- Purpose: cover the gap between a fixed tree trunk and a limb that sways, keep rain out, and look like unbroken bark.
- Datum: the limb's pivot, a level axis running front to back.
- Trunk end: an upright face 223 mm out from the pivot. Its bark outline is about 370 mm high and 270 mm deep, centred 8 mm above the pivot.
- Limb end: an upright face 338 mm out, about 280 mm high and 220 mm deep, centred 86 mm above.
- Both outlines have 22 corners, ridges and furrows in turn.
- The limb swings 6 degrees each way, 11 times a minute. The faces above are given with the limb 1 degree below the middle of its swing, so from there it rises 7 degrees and sinks 5.
- It may hold the limb back with 40 N·m at most. The limb's steel tube, 34 mm across, passes through it, about 100 mm above the pivot at the trunk end, and swings with the limb.
- 20 a year, outdoors.

From the moulded shape, the limb's face moves about 42 mm up and 30 mm down while only 115 mm separates the two faces. That calls for a very soft skin: polyurethane rubber of about 10 Shore A, moulded in the bark's colour. The wall is 2.5 mm, measured in the plane of the outlines. Underneath, where the skin climbs toward the limb at up to 49 degrees, that leaves only about 1.6 mm square to the skin, so the test must watch for tears there. I estimate a stretch of up to a third and 22 N·m of resistance, inside the 40 allowed; both are to be tested.

The outside runs through the 22-cornered outlines at both ends, with one more section between them, so ridges and furrows carry on from trunk to limb.

A thin edge would give glue little to hold. Each end therefore turns inward as a flange 20 mm wide and 2.5 mm thick, which lies flat on the face it is glued to. The opening inside the flanges is still about 180 mm across, so the steel tube swings freely. The rubber is soft enough to peel off its core past the flanges.

The model, in build123d:

```python
"""Left cuff. The origin lies 47.5 mm out from the limb's pivot and level with it; the limb lies toward -x, and z points up."""

import math
from collections import namedtuple
from itertools import pairwise
from build123d import *

Block = namedtuple("Block", "name bore height length pitch foot_w foot_t housing_d housing_w ring_d short long screw")
UCP205 = Block("Limb bearing", 25, 36.5, 140, 105, 38, 16, 70, 20, 35, 14.3, 19.8, 6)
POST = 40
POST_X = 305
POST_Y = 140
TOP_Z = 2050
LEFT_LIMB = [
    (None, [(-430, 205, 103), (-685, 400, 82), (-885, 590, 84), (-1035, 845, 53), (-1190, 1030, 44), (-1295, 1705, 21)]),
    (0, [(-818, 527, 55), (-1015, 490, 37), (-1295, 555, 30), (-1490, 625, 16)], 10, "Left low rod"),
    (0, [(-1008, 798, 37), (-840, 1135, 29), (-710, 1390, 20), (-540, 1565, 10)], 10, "Left high rod"),
    (0, [(-544, 292, 59), (-470, 565, 39), (-425, 800, 26), (-400, 1015, 19), (-420, 1130, 9)], 12, "Left inner rod"),
    (0, [(-1219, 1217, 21), (-1335, 1425, 15), (-1365, 1500, 9)]),
    (0, [(-1201, 1100, 18), (-1405, 1105, 12), (-1545, 1090, 8)]),
    (1, [(-1286, 553, 22), (-1365, 685, 19), (-1365, 845, 10)]),
    (1, [(-1055, 499, 16), (-1205, 725, 11), (-1245, 810, 8)]),
    (2, [(-855, 1105, 16), (-915, 1370, 11), (-1085, 1625, 8)]),
    (3, [(-475, 546, 22), (-495, 845, 16), (-695, 1215, 8)], 8),
    (3, [(-462, 609, 19), (-315, 710, 14), (-150, 750, 8)]),
    (3, [(-491, 489, 15), (-650, 605, 11), (-740, 600, 8)]),
    (6, [(-1358, 673, 13), (-1295, 770, 10), (-1260, 810, 8)]),
]
LEFT_FORK = [
    (None, [(0, 0, 45), (-230, 195, 37), (-455, 355, 28), (-610, 490, 18), (-690, 575, 8)]),
    (0, [(-262, 218, 19), (-620, 225, 11), (-735, 215, 8)]),
    (0, [(-198, 168, 20), (-285, 465, 13), (-315, 675, 8)]),
    (0, [(-511, 404, 14), (-540, 665, 10), (-545, 835, 8)]),
]
RIGHT_LIMB = [
    (None, [(460, 160, 101), (670, 235, 83), (950, 355, 57), (1185, 485, 46), (1355, 600, 39), (1495, 970, 20)]),
    (0, [(472, 164, 41), (645, 400, 31), (745, 450, 19), (940, 430, 9)], 10, "Right rod"),
    (0, [(1269, 542, 20), (1455, 635, 14), (1530, 675, 9)]),
    (0, [(1406, 735, 14), (1580, 760, 10), (1665, 770, 8)]),
    (0, [(515, 180, 20), (905, 110, 14), (1155, 70, 11), (1370, 40, 8)], 10),
    (4, [(580, 168, 19), (645, -25, 15), (705, -165, 9)]),
    (0, [(735, 263, 18), (925, 165, 12), (1005, 140, 8)], 8, "Right side rod"),
]
RIGHT_FORK = [
    (None, [(0, 0, 40), (390, 10, 35), (715, 0, 18), (900, -55, 8)]),
    (0, [(365, 9, 24), (480, -205, 24), (505, -265, 15)], 8),
    (0, [(290, 7, 16), (400, -210, 13), (420, -350, 8)]),
    (0, [(535, 6, 14), (730, -150, 12), (795, -310, 10), (805, -440, 8)], 8),
]
LEADER = [
    (None, [(15, 450, 118), (20, 710, 107), (-20, 1105, 87), (-35, 1440, 66), (-115, 2005, 24)]),
    (0, [(19, 635, 45), (170, 940, 33), (275, 1170, 28), (345, 1310, 20), (215, 1725, 10)], 12, "Leader rod"),
    (0, [(12, 786, 24), (-375, 715, 17), (-615, 645, 9)], 8),
    (0, [(19, 675, 19), (-265, 690, 13), (-365, 690, 8)], 8, "Leader side rod"),
    (0, [(-5, 955, 23), (-295, 1125, 17), (-480, 1230, 13), (-560, 1370, 8)], 8),
    (0, [(0, 165, 41), (-205, 195, 30), (-315, 240, 12)]),
    (0, [(-46, 1514, 20), (20, 1680, 14), (40, 1750, 9)]),
    (0, [(-74, 1714, 18), (-185, 1885, 13), (-380, 1900, 8)]),
    (1, [(335, 1342, 16), (390, 1500, 12), (395, 1635, 8)]),
    (1, [(249, 1113, 18), (185, 1400, 14), (70, 1605, 8)]),
    (1, [(206, 1019, 16), (130, 1060, 13), (100, 1155, 8)]),
]
LEADER_LOW_BOUGH = [
    (None, [(0, 0, 65), (-310, 15, 57), (-555, 20, 47), (-765, 60, 24), (-1000, 160, 9)]),
    (0, [(-535, 20, 30), (-710, 205, 16), (-835, 320, 8)]),
    (0, [(-365, 16, 17), (-400, 240, 13), (-415, 350, 8)]),
    (0, [(-670, 42, 15), (-850, -25, 10), (-930, -65, 8)]),
]
LEADER_HIGH_BOUGH = [
    (None, [(0, 0, 55), (-330, 0, 47), (-600, 20, 27)]),
    (0, [(-369, 3, 17), (-715, -145, 11), (-865, -200, 8)], 8, "High bough rod"),
    (0, [(-200, 0, 21), (-250, 225, 16), (-270, 385, 9)]),
    (0, [(-515, 14, 13), (-560, 180, 10), (-575, 260, 8)]),
]
LEADER_SPUR = [
    (None, [(0, 0, 50), (-345, 125, 46), (-545, 235, 35)]),
    (0, [(-405, 158, 19), (-730, -190, 13), (-875, -325, 8)], 8, "Spur rod"),
]
REAR_LEFT_LIMB = [
    (None, [(-60, 440, 73), (-100, 670, 63), (-160, 925, 47), (-165, 1555, 14)]),
    (0, [(-76, 530, 33), (-380, 715, 22), (-675, 910, 10)], 8, "Rear left rod"),
    (0, [(-146, 864, 29), (-525, 1075, 19), (-740, 1285, 9)], 8),
    (0, [(-160, 955, 20), (-395, 1100, 16), (-655, 1455, 9)], 8),
    (0, [(-24, 277, 42), (145, 420, 34), (230, 570, 13)]),
    (0, [(-161, 1110, 18), (-65, 1260, 13), (-40, 1325, 9)]),
    (1, [(-225, 620, 15), (-240, 730, 12), (-240, 795, 9)]),
    (1, [(-288, 659, 15), (-335, 740, 11), (-360, 780, 9)]),
]
FRONT_RIGHT_LIMB = [
    (None, [(350, 370, 73), (520, 565, 66), (750, 685, 51), (975, 835, 37), (1070, 1210, 12)]),
    (0, [(508, 552, 41), (565, 810, 32), (635, 1005, 25), (715, 1170, 13)], 10, "Upright rod"),
    (0, [(583, 598, 41), (795, 580, 35), (1015, 455, 26), (1150, 345, 20), (1285, 265, 14), (1455, 245, 8)], 12, "Drooping rod"),
    (0, [(345, 365, 42), (150, 645, 35), (85, 755, 20), (70, 925, 9)], 10, "Inner rod"),
    (0, [(880, 772, 20), (1170, 895, 10), (1265, 925, 8)]),
    (0, [(1000, 935, 15), (870, 1100, 13), (745, 1285, 10)]),
    (1, [(558, 779, 19), (485, 1045, 13), (455, 1165, 8)]),
    (1, [(647, 1029, 16), (800, 1045, 11), (870, 1050, 8)]),
    (1, [(604, 919, 16), (645, 955, 13), (695, 950, 9)]),
    (2, [(945, 495, 17), (1135, 470, 13), (1385, 585, 8)]),
    (2, [(1076, 406, 19), (1135, 240, 17), (1135, 5, 9)]),
    (2, [(885, 529, 20), (1020, 335, 15), (1075, 260, 9)]),
    (3, [(126, 686, 16), (305, 790, 11), (460, 845, 8)]),
    (3, [(179, 604, 17), (-20, 695, 13), (-125, 810, 8)]),
    (12, [(208, 734, 11), (315, 885, 10), (390, 940, 8)]),
    (12, [(173, 713, 10), (185, 815, 10), (185, 880, 8)]),
]
FRONT_BOUGH = [
    (None, [(0, 0, 45), (325, -90, 39), (590, -165, 27), (825, -245, 17), (1040, -400, 8)]),
    (0, [(420, -117, 18), (605, -365, 13), (750, -535, 8)]),
    (0, [(614, -173, 16), (745, -310, 13), (825, -455, 8)]),
    (0, [(538, -150, 14), (970, -120, 10), (1235, -130, 8)], 8),
]
REAR_RIGHT_LIMB = [
    (None, [(110, 465, 80), (170, 720, 67), (-55, 910, 17)]),
    (0, [(110, 465, 27), (500, 585, 21), (945, 690, 18), (1365, 1060, 11)], 12, "Rear right rod"),
    (0, [(132, 561, 22), (535, 860, 17), (855, 1280, 10)], 10),
    (0, [(0, 150, 48), (505, 160, 48), (650, 170, 37)], 10),
    (0, [(75, 800, 19), (-35, 775, 14), (-100, 730, 9)]),
]
LIMB_X, LEFT_Z, RIGHT_Z = POST_X - POST / 2 - UCP205.height, 1570, 1700  # the axes of the side limbs
SHOULDER_X = 296
SHOULDERS = {"Left limb": [(-95, 0, 235, 170), (-135, 0, 214, 155), (-175, 8, 186, 138), (-225, 42, 162, 124), (-290, 86, 142, 113)],
             "Right limb": [(95, 0, 235, 170), (135, 0, 214, 155), (175, 16, 192, 138), (225, 50, 168, 124), (290, 92, 137, 112)]}
CUFF_WALL = 2.5
CUFF_FLANGE = 20
SOCKET_DEPTH = 200
SOCKET_LIFT, SOCKET_RISE = 42, 15  # of a rocker's socket: height over the shaft, angle at mid stroke
SPINE_WALL = 3.2
LIGHT_WALL = 2
STEM_SIDES = 22  # ridges and furrows round a thick limb
LEFT_SWING, RIGHT_SWING = -1, -5.5  # how far each side limb stands above the middle of its stroke


def rocker_mouth(side, swing):
    """The mouth of a rocker's socket as (along, up, angle) in its limb."""
    angle = math.radians(SOCKET_RISE + swing)
    along, up = SOCKET_DEPTH / 2 * math.cos(angle) - SOCKET_LIFT * math.sin(angle), SOCKET_DEPTH / 2 * math.sin(angle) + SOCKET_LIFT * math.cos(angle)
    return side * (LIMB_X + along - SHOULDER_X), up, 90 - side * (90 - SOCKET_RISE - swing)


Limb = namedtuple("Limb", "boughs at turn mouth root wall on tube_end", defaults=(None, (), LIGHT_WALL, None, (1, 130)))
LIMBS = {
    "Left limb": Limb(LEFT_LIMB, (-SHOULDER_X, 0, LEFT_Z), 0, rocker_mouth(-1, LEFT_SWING), SHOULDERS["Left limb"][-1:], SPINE_WALL),
    "Right limb": Limb(RIGHT_LIMB, (SHOULDER_X, 0, RIGHT_Z), 0, rocker_mouth(1, RIGHT_SWING), SHOULDERS["Right limb"][-1:], SPINE_WALL, tube_end=(1, 170)),
    "Leader": Limb(LEADER, (30, -120, TOP_Z), 0, (0, -20, 90), [(0, 0, 136, 130), (0, 80, 134, 126)], SPINE_WALL),
    "Rear left limb": Limb(REAR_LEFT_LIMB, (-270, POST_Y, TOP_Z), -20, (0, -20, 90), [(0, 0, 110, 100), (0, 80, 100, 92)]),
    "Rear right limb": Limb(REAR_RIGHT_LIMB, (235, POST_Y, TOP_Z), 35, (0, -20, 90), [(0, 0, 110, 105), (0, 80, 100, 96)]),
    "Front right limb": Limb(FRONT_RIGHT_LIMB, (305, -200, TOP_Z), -40, (-25, -32, 52), [(10, 0, 138, 118), (62, 75, 130, 106)]),
    "Left fork": Limb(LEFT_FORK, (-865, 571), 42, on="Left limb", tube_end=(2, 110)),
    "Right fork": Limb(RIGHT_FORK, (652, 229), -42, on="Right limb", tube_end=(2, 280)),
    "Leader low bough": Limb(LEADER_LOW_BOUGH, (10, 813), 42, on="Leader", tube_end=(2, 160)),
    "Leader high bough": Limb(LEADER_HIGH_BOUGH, (-29, 1304), 48, on="Leader", tube_end=(1, 230)),
    "Leader spur": Limb(LEADER_SPUR, (16, 506), 74, on="Leader", tube_end=(1, 180)),
    "Front bough": Limb(FRONT_BOUGH, (201, 225), -66, on="Front right limb", tube_end=(2, 90)),
}
Y = Vector(0, 1, 0)
Z = Vector(0, 0, 1)


def sin(degrees):
    return math.sin(math.radians(degrees))


def cos(degrees):
    return math.cos(math.radians(degrees))


def whittled(rings):
    """A solid of flat knife cuts between the corners of the rings."""
    cuts = [corners for p, q in pairwise(rings) for k in range(len(p)) for corners in ((p[k - 1], p[k], q[k]), (p[k - 1], q[k], q[k - 1]))]
    return Solid(Shell([Face(Wire.make_polygon(corners)) for corners in (*cuts, rings[0], rings[-1])])).fix()


def bark_ring(centre, across, deep, sides):
    """The corners of a section of bark, ridges and furrows in turn; across and deep are its half axes."""
    angles = [(k + 0.5) * 360 / sides for k in range(sides)]
    return [centre + across * cos(a) + deep * (sin(a) * (1 - 0.07 * (k % 2) * (sides > 10))) for k, a in enumerate(angles)]


def shoulder_rings(name, inset=0):
    across = Z * math.copysign(1, -LIMBS[name].at[0])
    return [bark_ring(in_plane(along, up), across * (size - inset), Y * (deep - inset), STEM_SIDES) for along, up, size, deep in SHOULDERS[name]]


def cuff_outside(name):
    return whittled(shoulder_rings(name)[2:])


def cuff_inside(name):
    """The room in a cuff, less the flange at each end by which it is glued."""
    first, last = SHOULDERS[name][2][0], SHOULDERS[name][-1][0]
    with BuildPart() as room:
        add(whittled(shoulder_rings(name, CUFF_WALL)[2:]))
        with Locations(((first + last) / 2, 0)):
            Box(abs(last - first) - 2 * CUFF_WALL, TOP_Z, TOP_Z, mode=Mode.INTERSECT)
        add(whittled(shoulder_rings(name, CUFF_FLANGE)[2:]))
    return room.part


def in_plane(along, up):
    return Vector(along, 0, up)


name = "Left limb"

with BuildPart() as skin:
    add(cuff_outside(name))
    add(cuff_inside(name), mode=Mode.SUBTRACT)

result = skin.part
```
